On the outside of each track of a small farm carrier, a plate holds the outer ends of the axles and keeps hands off the wheels. Lengths count forward from the rear wheel's axle and heights from the ground: M10 threads in the bar ends lie at (0, 92), (910, 92), (273, 140), (637, 140), (60, 270) and (790, 270) mm, and M6 nuts in the frame's flange, in the same plane, at (90, 171), (470, 171) and (755, 171) mm. One axle end can press with 1.9 kN in mud and stones; a spanner must reach a rod 212 mm up between 291 and 435 mm, the idler's axle bolts, 254 mm up between -93 and -19 mm, must stay in reach, a sprocket of 111 mm radius turns at (963, 226), and 40 plates are needed a year.

All fastening points lie in one plane, so a flat laser-cut plate does the job without a fold. The axle load stays in that plane: 1.9 kN on a 10 mm screw in 2.5 mm sheet is 76 MPa. S355 also resists dents from stones better than mild steel at this thickness.

Six 10.5 mm holes take the bar ends and three 6.6 mm holes the flange screws, which pass the load on to the frame.

The outline follows what lies behind it. The top edge drops from 287 to 215 mm in the middle, so the spanner comes in over it. The rear upper corner is cut down to about 240 mm, below the idler's bolts. Between the end wheels the lower edge rises to 114 mm, so mud falls out. At the front the plate reaches 1,040 mm and covers the sprocket except for its foremost 34 mm and its top 50 mm. All corners are rounded.

The plate keeps hands off the wheels only in part. The four middle wheels stand open for 82 mm below its edge, and at the sprocket's open top a hand can reach the place where the track runs onto the teeth. The idler stands open for more than 80 mm above the cut-down rear corner, and in reverse the track runs onto it there; the two upper rollers also stand open above the top edge. A plate closed down to the track would clog with mud, so two signs on the plate's outer face warn of crushed hands, one beside the sprocket and one below the idler, and mud may be cleared only with the power switched off. Each sign is a laminated sticker put on over the paint, a triangle 100 mm wide and 87 mm high. Their middles lie at (955, 215) and (5, 170) mm, where they clear the plate's edges and all screw heads. Mud and stones wear them, so a sign that can't be read any more must be replaced.

CAD program (CadQuery, mm):

```python
"""Cover plate. Y runs forward from a point 45 mm behind the rear wheel's axle, so lengths here are 45 more than from that axle; Z runs up from the ground."""

import cadquery as cq

BAND_IN, BAND_OUT, LUG_H = 7, 8, 17  # rubber inside and outside the cords; tread
WHEEL_R = 60
ROAD_Z = LUG_H + BAND_OUT + BAND_IN + WHEEL_R
ROAD_FIRST_Y, ROAD_PITCH = 45, 182
ROAD_YS = [ROAD_FIRST_Y + k * ROAD_PITCH for k in range(6)]
COVER_T = 2.5
BOGIE_YS = [(ROAD_YS[1] + ROAD_YS[2]) / 2, (ROAD_YS[3] + ROAD_YS[4]) / 2]
BOGIE_Z = 140
TIE_YS, TIE_Z = (105, 835), 270
DECK_SCREW_YS, DECK_SCREW_Z = (135, 515, 800), 171
COVER_OUTLINE = [(1062, 287, 20), (770, 287, 12), (695, 215, 25), (335, 215, 25), (222, 287, 20), (55, 287, 8), (42, 243, 8), (-28, 236, 12),
                 (5, 52, 15), (175, 52, 12), (205, 114, 12), (825, 114, 10), (845, 52, 10), (975, 52, 20), (1035, 105, 30), (1088, 232, 30)]
CLEARANCE = {3: 3.4, 4: 4.5, 5: 5.5, 6: 6.6, 8: 9, 10: 10.5, 12: 13}

SHARED_AXES = [(ROAD_YS[0], ROAD_Z), (ROAD_YS[-1], ROAD_Z), *[(y, BOGIE_Z) for y in BOGIE_YS], *[(y, TIE_Z) for y in TIE_YS]]

# After painting, two stickers that warn of crushed hands go on the outer face (+X on the right track, -X on the left):
# triangles 100 wide and 87 high, point up, with their middles at (y, z) = (1000, 215) and (50, 170)
piece = (
    cq.Workplane("YZ")
    .workplane(offset=-COVER_T / 2)
    .polyline([(y, z) for y, z, _ in COVER_OUTLINE])
    .close()
    .extrude(COVER_T)
)
for y, z, radius in COVER_OUTLINE:
    piece = piece.edges(cq.selectors.NearestToPointSelector((0, y, z))).fillet(radius)

piece = (
    piece.faces(">X").workplane(origin=(0, 0, 0))
    .pushPoints(SHARED_AXES)
    .hole(CLEARANCE[10])
    .faces(">X").workplane(origin=(0, 0, 0))
    .pushPoints([(y, DECK_SCREW_Z) for y in DECK_SCREW_YS])
    .hole(CLEARANCE[6])
)

result = piece
```
